Three of these gears link the sun and the fixed ring of a small 8:1 reducer in an exoskeleton joint. That makes 4,500 a year.

- Sun: 12 teeth, module 0.4, 20°, shift +0.3. Ring: 84 teeth, shift -0.3, 6 mm wide.
- Planet axes lie 9.6 mm from the sun's, at 120° to each other.
- Each planet turns on a hardened pin of 4.01 mm, through a cage of nine 1.5 mm needles that has no outer ring.
- On each side is a steel washer, 8 mm outside. The washers stand 7.0 mm apart.
- A ball bearing of 30 mm bore, centred on the sun's axis, stands on each side of the ring's teeth, 0.2 mm from them on one side and 0.4 mm on the other.
- Load at stall: 293 N at each of the two meshes.
- Speed on the pin: up to 1,213 rpm, in grease.
- Lost motion matters; so does free running from -20 to 65 °C.

The centre distance fixes the tooth count: 2 × 9.6 / 0.4 - 12 = 36. A shift of -0.3 balances the sun's +0.3 and keeps that distance. The tips measure 14.96 mm, so neighbouring planets, 16.6 mm apart, clear each other by 1.7 mm.

Flank stress at the sun is about 1,700 MPa at stall, and the needles roll straight on the bore. Both call for a hard surface, so I take 16MnCr5: turned, hobbed, case-hardened, then ground in the bore and on the thrust faces.

The bore is 4.01 + 2 × 1.5 + 0.01 = 7.02 mm, which leaves 0.01 mm of play. About 3 mm of steel stands between it and the tooth roots. The teeth are 6 mm wide, like the ring's. A 9 mm boss brings the width to 6.9 mm, so only the boss rubs on the washers, with 0.1 mm of end play. Teeth of that width would hit the ball bearings, which stand 6.6 mm apart; the boss reaches 14.1 mm from the sun's axis and stays inside their 15 mm bore radius. Each tooth is thinned by 0.008 mm so that it can't bind.

The part in build123d (millimetres):

```python
"""Planet."""

import math
from build123d import *

BOND = 0.04
EDGE = 0.2
MODULE, PRESSURE_ANGLE, SHIFT = 0.4, 20, 0.3
PLANET_TEETH = 36
THINNING = 0.008
FACE_W = 6
PLANET_TIP_D, PLANET_ROOT_D = MODULE * (PLANET_TEETH - 2 * SHIFT + 2), MODULE * (PLANET_TEETH - 2 * SHIFT - 2.5)
PIN_D = 4.01
NEEDLE_D = 1.5
NEEDLE_PLAY = 0.01
RACE_D = PIN_D + 2 * NEEDLE_D + NEEDLE_PLAY
PLANET_W = 6.9
PLANET_BOSS_D = 9
PLANET_SIDE = [(PLANET_BOSS_D / 2, PLANET_W / 2), (PLANET_BOSS_D / 2, FACE_W / 2), (PLANET_TIP_D / 2 - EDGE, FACE_W / 2), (PLANET_TIP_D / 2, FACE_W / 2 - EDGE)]
PLANET_OUTSIDE = [(r, -z) for r, z in PLANET_SIDE] + PLANET_SIDE[::-1]
PLANET_MOUTH = [(RACE_D / 2 + EDGE, PLANET_W / 2), (RACE_D / 2, PLANET_W / 2 - EDGE)]  # the bore is the needles' raceway
PLANET_INSIDE = [(r, -z) for r, z in PLANET_MOUTH] + PLANET_MOUTH[::-1]


def polar(r, angle, z=0):
    return Vector(r, 0, z).rotate(Axis.Z, angle)


def half_section(outside, inside):
    with BuildSketch(Plane.XZ) as section:
        Polygon(*outside, *reversed(inside), align=None)
    return section.sketch


def flank(teeth, shift, root_d, tip_d, thinning):
    """Radius and angle, from root to tip, of the involute flank of a tooth that points along +x."""
    alpha, pitch_r = math.radians(PRESSURE_ANGLE), MODULE * teeth / 2
    base_r = pitch_r * math.cos(alpha)
    at_base = (MODULE * (math.pi / 2 + 2 * shift * math.tan(alpha)) - thinning) / (2 * pitch_r) + math.tan(alpha) - alpha
    first, last = (math.sqrt(max((d / 2 / base_r) ** 2 - 1, 0)) for d in (root_d, tip_d))
    rolls = [first + (last - first) * k / 4 for k in range(5)]
    return [(base_r * math.hypot(1, roll), math.degrees(at_base - roll + math.atan(roll))) for roll in rolls]


def all_round(tooth, count):
    """The outline that one tooth's line gives when it is repeated about the axis."""
    return Face(Wire([edge.rotate(Axis.Z, k * 360 / count) for k in range(count) for edge in tooth.edges()]))


def gear_outline(teeth, shift, root_d, tip_d, thinning):
    points, pitch = flank(teeth, shift, root_d, tip_d, thinning), 360 / teeth
    (foot_r, foot), (tip_r, tip) = points[0], points[-1]
    with BuildLine(mode=Mode.PRIVATE) as tooth:
        for side in (-1, 1):
            Spline(*(polar(r, side * angle) for r, angle in points))
            if foot_r > root_d / 2 + 0.01:
                Line(polar(root_d / 2, side * foot), polar(foot_r, side * foot))
        ThreePointArc(*(polar(tip_r, side * tip) for side in (-1, 0, 1)))
        ThreePointArc(*(polar(root_d / 2, angle) for angle in (foot, pitch / 2, pitch - foot)))
    return all_round(tooth, teeth)


with BuildPart() as planet:
    revolve(half_section(PLANET_OUTSIDE, PLANET_INSIDE), Axis.Z)
    extrude(gear_outline(PLANET_TEETH, -SHIFT, PLANET_ROOT_D, PLANET_TIP_D + BOND, THINNING), PLANET_W, both=True, mode=Mode.INTERSECT)

result = planet.part
```
